The rod eye of an electric cylinder swivels on a ball held between two steel mounting blocks. Design the bolt that joins them.

- Stack, from the head side: block 20 mm, ball 25 mm, block 20 mm. All three have 20 mm bores.
- Far side: an M20 x 1.5 nut, 16 mm high and 30 mm across flats.
- The cylinder pushes and pulls with 11.6 kN, square to the bolt, and reverses at every stroke. No knock is allowed when it does.
- The ball must not turn on the bolt; the eye swivels around the ball.
- Fitters should need only one size of spanner.
- Dust and splashing water.
- 400 a year.

A load that reverses at every stroke would hammer any play, so this is a fitted bolt. It is turned from 30 mm hexagon bar in 42CrMo4, ground on the shank and zinc-plated. The hexagon matches the nut's spanner.

The shank is 19.98 mm in 20 mm bores. It runs 61 mm from the collar, through the first block and the ball and 16 mm into the second block. An undercut and the M20 x 1.5 thread follow, so the nut can pull the 65 mm stack tight and hold the ball still.

A collar 28 mm across and 9 mm high sits under the head. Its clamping face is a ring of about 275 mm², wide enough for a clamp force that holds the ball by friction. Should the ball ever slip, the shank bears the thrust. Pressure in the ball is 11,600 / (20 × 25) = 23 MPa. In the second block it is 5,800 / (20 × 16) = 18 MPa.

The collar's width is what rules out a knock. The blocks are C45, which takes about 630 MPa under the collar. A 23 mm collar would have a face of only 80 mm², so the clamp force would stop at 630 × 80 = 50 kN. At a friction of 0.12 the ball's two faces would then hold 2 × 0.12 × 50 = 12 kN, hardly more than the thrust. If they slip, the ball shifts by the play in its own bore and in the blocks, 0.04 mm in all. With the 28 mm collar the nut is tightened to 210 N·m and clamps with about 70 kN. That puts 255 MPa under the collar, and the ball is held with 2 × 0.12 × 70 = 17 kN. The ball's faces, about 150 mm² each, press on the blocks with 470 MPa, which C45 bears.

Nothing in the shape of the bolt or the plain nut stops the nut from working loose under the reversing load, so it is fitted with medium-strength threadlocker. The same spanner still undoes it.

The thread ends 1 mm beyond the nut. Overall length is 103.5 mm.

The part in CadQuery (millimetres):

```python
"""Pivot bolt."""

import math
import cadquery as cq

BODY = 95
EYE_BALL_W = 25
EYE_BORE = 20
FRONT_T = 20
BOLT_STANDS, BOLT_COLLAR_D, BOLT_HEAD_H, BOLT_AF, BOLT_CORNERS, BOLT_BEVEL, PIVOT_NUT_H = 9, 28, 12.5, 30, 35, 1.7, 16
BOLT_SHANK_D, BOLT_GRIP, BOLT_TOP = EYE_BORE - 0.02, EYE_BALL_W + 2 * FRONT_T, BOLT_STANDS + BOLT_HEAD_H
THREAD_D, THREAD_PITCH, RELIEF_D = 20, 1.5, 17.7
EDGE = 0.3

start = -BOLT_GRIP - PIVOT_NUT_H - 1
lead = 0.7 * THREAD_PITCH

# The nut goes on with threadlocker, at 210 Nm; the collar is wide enough for the 70 kN that this gives
PIVOT_BOLT = [
    (0, start),
    (THREAD_D / 2 - lead, start),
    (THREAD_D / 2, start + lead),
    (THREAD_D / 2, 1 - BOLT_GRIP),
    (RELIEF_D / 2, 1 - BOLT_GRIP),
    (RELIEF_D / 2, 4 - BOLT_GRIP),
    (BOLT_SHANK_D / 2, 4 - BOLT_GRIP),
    (BOLT_SHANK_D / 2, 0),
    (BOLT_COLLAR_D / 2 - EDGE, 0),
    (BOLT_COLLAR_D / 2, EDGE),
    (BOLT_COLLAR_D / 2, BOLT_STANDS),
    ((BOLT_AF - 1) / 2, BOLT_STANDS),
    (BOLT_CORNERS / 2, BOLT_STANDS + BOLT_BEVEL),
    (BOLT_CORNERS / 2, BOLT_TOP - BOLT_BEVEL),
    ((BOLT_AF - 1) / 2, BOLT_TOP),
    (0, BOLT_TOP),
]

hex_bar = (
    cq.Workplane("XY")
    .polygon(6, BOLT_AF / math.cos(math.radians(30)))
    .extrude(BODY, both=True)
)

result = (
    cq.Workplane("XZ")
    .polyline(PIVOT_BOLT)
    .close()
    .revolve(360, (0, 0), (0, 1))
    .intersect(hex_bar)
)
```
